Work surface of a moving glue station, for board up to 350 x 550 mm and 5 kg. Datum: centre of the carriage; +x points to the machine's middle, +y to the rear.

- Below: two bearers at x = ±89, with M6 threads at y = -120, -30, 230 and 320. Two battens at x = ±135, held by M4 screws from below at y = -177, 93 and 363.
- On top: two 12 mm wide stop bars, held by M4 screws from above. One runs along x = 202, with screws at y = -209 to 383 in steps of 148. The other runs along y = 405, with screws at x = -205, -5 and 195.
- Room: another table from x = 232, a column from x = -238.

It is accelerated at 5 m/s², so keep it under 4.5 kg. Water-based glue is wiped off all day. 200 a year.

Wet glue and the mass limit choose the material. Phenolic laminate needs no coating, and at 426 x 636 x 10 mm it weighs about 3.8 kg; aluminium of that thickness would weigh 7.3 kg.

The 10 mm gives the M4 screws of bars and battens enough thread in the laminate itself, without inserts. It also sinks the M6 heads flush, so that board slides over them.

The outer edge overhangs its bearer by 129 mm. If a 200 mm wide strip carries 50 N there, its edge sinks about 0.7 mm, as the strip also bows between the bearers, which stand 178 mm apart and hardly resist twisting. Spraying tolerates that.

The outline runs from x = -218 to 208 and from y = -225 to 411, so the outer faces of both stop bars are flush with its edges. Inside them, 414 x 624 mm is left for the board. Outline and holes are routed from sheet, and the 14 threads are tapped in a jig.

The part in build123d (millimetres):

```python
"""Table left."""

from build123d import *

def pm(half, middle=0):
    """The two values that lie half to each side of middle."""
    return (middle - half, middle + half)


def grid(first, second):
    return [(a, b) for a in first for b in second]


def row(count, pitch, middle=0):
    return [middle + pitch * (k - (count - 1) / 2) for k in range(count)]


CLEAR = {3: 3.4, 4: 4.5, 5: 5.5, 6: 6.6, 8: 9}
BEARER_X = 89
TABLE_T = 10
TABLE_X = (-208, 218)
TABLE_Y = (-225, 411)
TABLE_SCREWS = (-120, -30, 230, 320)
BATTEN_X = 135
BATTEN_SCREWS = row(3, 270)
FENCE_W = 12
SIDE_FENCE_SCREWS = row(5, 148)
REAR_FENCE_SCREWS = row(3, 200)
CUT = Mode.SUBTRACT
WAYS = {"+x": (1, 0, 0), "-x": (-1, 0, 0), "+y": (0, 1, 0), "-y": (0, -1, 0), "+z": (0, 0, 1), "-z": (0, 0, -1)}
TURNS = {"+x": (0, 90, 0), "-x": (0, -90, 0), "+y": (-90, 0, 0), "-y": (90, 0, 0), "+z": (0, 0, 0), "-z": (180, 0, 0)}


def shifted(points, by):
    return [(a + by[0], b + by[1]) for a, b in points]


def spots(way, level, points):
    """Places on the face at level that looks that way; points are the two other coordinates."""
    k = "xyz".index(way[1])
    return [Location((*p[:k], level, *p[k:]), TURNS[way]) for p in points]


def rounded(a, b, radius):
    with BuildSketch() as sketch:
        with Locations((sum(a) / 2, sum(b) / 2)):
            RectangleRounded(abs(a[1] - a[0]), abs(b[1] - b[0]), radius)
    return sketch.sketch


def prism(axis, span, sketch, mode=Mode.ADD):
    """Extrudes a sketch, drawn in the two other coordinates, over span along an axis."""
    low = min(span)
    plane = {"x": Plane.YZ.offset(low), "y": Plane.XZ.offset(-low), "z": Plane.XY.offset(low)}[axis]
    extrude(plane * sketch, amount=max(span) - low, dir=WAYS["+" + axis], mode=mode)


def drill(way, level, points, d, depth):
    with Locations(*spots(way, level, points)):
        Cylinder(d / 2, depth, align=(Align.CENTER, Align.CENTER, Align.MAX), mode=CUT)


def cone(way, level, points, d, mouth):
    with Locations(*spots(way, level, points)):
        Cone(d / 2, mouth / 2, (mouth - d) / 2, align=(Align.CENTER, Align.CENTER, Align.MAX), mode=CUT)


def countersink(way, level, points, size, depth):
    """Clearance holes for ISO 10642 screws."""
    drill(way, level, points, CLEAR[size], depth)
    cone(way, level, points, CLEAR[size], 2.24 * size)


TABLE_MIDDLE = sum(TABLE_Y) / 2


def fences_at(side):
    """The middles of the inner and the rear fence, on the right (1) or left (-1) table."""
    return (side * (TABLE_X[0] + FENCE_W / 2), TABLE_MIDDLE - FENCE_W / 2), (side * sum(TABLE_X) / 2, TABLE_Y[1] - FENCE_W / 2)


def batten_screws():
    return shifted(grid(pm(BATTEN_X), BATTEN_SCREWS), (0, TABLE_MIDDLE))


def fence_screws(side):
    inner, rear = fences_at(side)
    return shifted(grid([0], SIDE_FENCE_SCREWS), inner) + shifted(grid(REAR_FENCE_SCREWS, [0]), rear)


def make_table_right():
    with BuildPart() as table:
        prism("z", (0, TABLE_T), rounded(TABLE_X, TABLE_Y, 2))
        countersink("+z", TABLE_T, grid(pm(BEARER_X), TABLE_SCREWS), 6, TABLE_T)
        drill("+z", TABLE_T, fence_screws(1) + batten_screws(), 4, TABLE_T)
    return table.part


with BuildPart() as table:
    mirror(make_table_right(), Plane.YZ)

result = table.part
```
